On a water monitor's gun, one bracket must carry the nozzle's actuator and two lamp arms. The datum is the front face of the barrel's flange, on the barrel's axis. The barrel is 75.2 mm in diameter, and M6 screws on a 94 circle can hold the bracket at the level of the axis and 60 degrees below it, on both sides. The actuator lies 80 mm below the axis, behind the bracket. It has four M4 threads on a 32 mm square and a 12 mm rod that passes forward, and pushes or pulls with up to 1000 N. The arms' inner faces stand 160 mm either side, 33 mm below the axis, with M6 screws 34 and 62 mm ahead of the datum. The arms are channels, open inward, that go over what holds them: they begin 10 mm ahead of the datum, and inside they are flat over a height of 26 mm. Each arm brings 20 N, about 270 mm ahead. The bracket goes on from below, with the barrel in place. Make 60 a year, for wet service.

Three loads meet at one flange, so a single plate across the barrel with two ears folded forward does the work of several brackets. The plate is open at the top, a U round the barrel with 1.4 mm of play, so it can rise into place from below.

I choose S355, 8 mm thick. Steel is three times as stiff as aluminium, which keeps the lamps steady, and 8 mm takes M6 threads in the ears, so no nuts are needed behind the arms. The bends have a 16 mm inside radius, twice the thickness.

The actuator's peak force acts 39 mm below the lower flange screws: 39 N·m. Even on only the 92 mm width where the plate begins to widen, that is 40 MPa. The blank is laser cut, folded, drilled and tapped, then powder coated.

CAD program (CadQuery, mm):

```python
"""Yoke: the bracket. y points forward along the barrel's axis, z up; the datum, the flange's front face, lies at y = 160."""

import math
import cadquery as cq

CLEARANCE = {3: 3.4, 4: 4.5, 5: 5.5, 6: 6.6, 8: 9, 10: 11, 12: 13.5, 16: 18}  # ISO 273 medium
ELBOW_OUT = 150
BARREL_CIRCLE = 94
ACTUATOR_Z = -80
YOKE_T, YOKE_Y = 8, ELBOW_OUT + 10
ARM_X = 148
ARM_Z = -33
ARM = (30, 38, 3)
ARM_BOLTS = (194, 222)
EAR_X = ARM_X + ARM[0] / 2 - ARM[2]

low, high, end = ARM_Z - 12.5, ARM_Z + 12.5, ARM_BOLTS[1] + 12
inner, outer = 2 * YOKE_T, 3 * YOKE_T  # bend radii
bend_x, bend_y = EAR_X - outer, YOKE_Y + outer  # bend axis
diagonal = math.sqrt(0.5)

half = [(26, ACTUATOR_Z - 26), (46, -66), (130, low), (bend_x, low), (bend_x, high), (130, high), (62, 10), (39, 10), (39, 0)]
face = (
    cq.Workplane("XZ", origin=(0, YOKE_Y, 0))
    .polyline(half + [(-x, z) for x, z in half[::-1]])
    .close()
    .extrude(-YOKE_T)
)

# An ear with its bend
ear = (
    cq.Workplane("XY", origin=(0, 0, low))
    .moveTo(bend_x, YOKE_Y)
    .threePointArc((bend_x + outer * diagonal, bend_y - outer * diagonal), (EAR_X, bend_y))
    .lineTo(EAR_X, end)
    .lineTo(EAR_X - YOKE_T, end)
    .lineTo(EAR_X - YOKE_T, bend_y)
    .threePointArc((bend_x + inner * diagonal, bend_y - inner * diagonal), (bend_x, YOKE_Y + YOKE_T))
    .close()
    .extrude(high - low)
)

# Barrel bore and screws, actuator bore and screws
face_holes = (
    cq.Workplane("XZ", origin=(0, YOKE_Y, 0))
    .circle(78 / 2)
    .polarArray(BARREL_CIRCLE / 2, 180, 180, 4)
    .circle(CLEARANCE[6] / 2)
    .center(0, ACTUATOR_Z)
    .circle(15 / 2)
    .rarray(32, 32, 2, 2)
    .circle(CLEARANCE[4] / 2)
    .extrude(-YOKE_T)
)

ear_holes = (
    cq.Workplane("YZ")
    .pushPoints([(y, ARM_Z) for y in ARM_BOLTS])
    .circle(6 / 2)  # M6
    .extrude(EAR_X, both=True)
)

result = face.union(ear).union(ear.mirror("YZ")).cut(face_holes).cut(ear_holes)
```
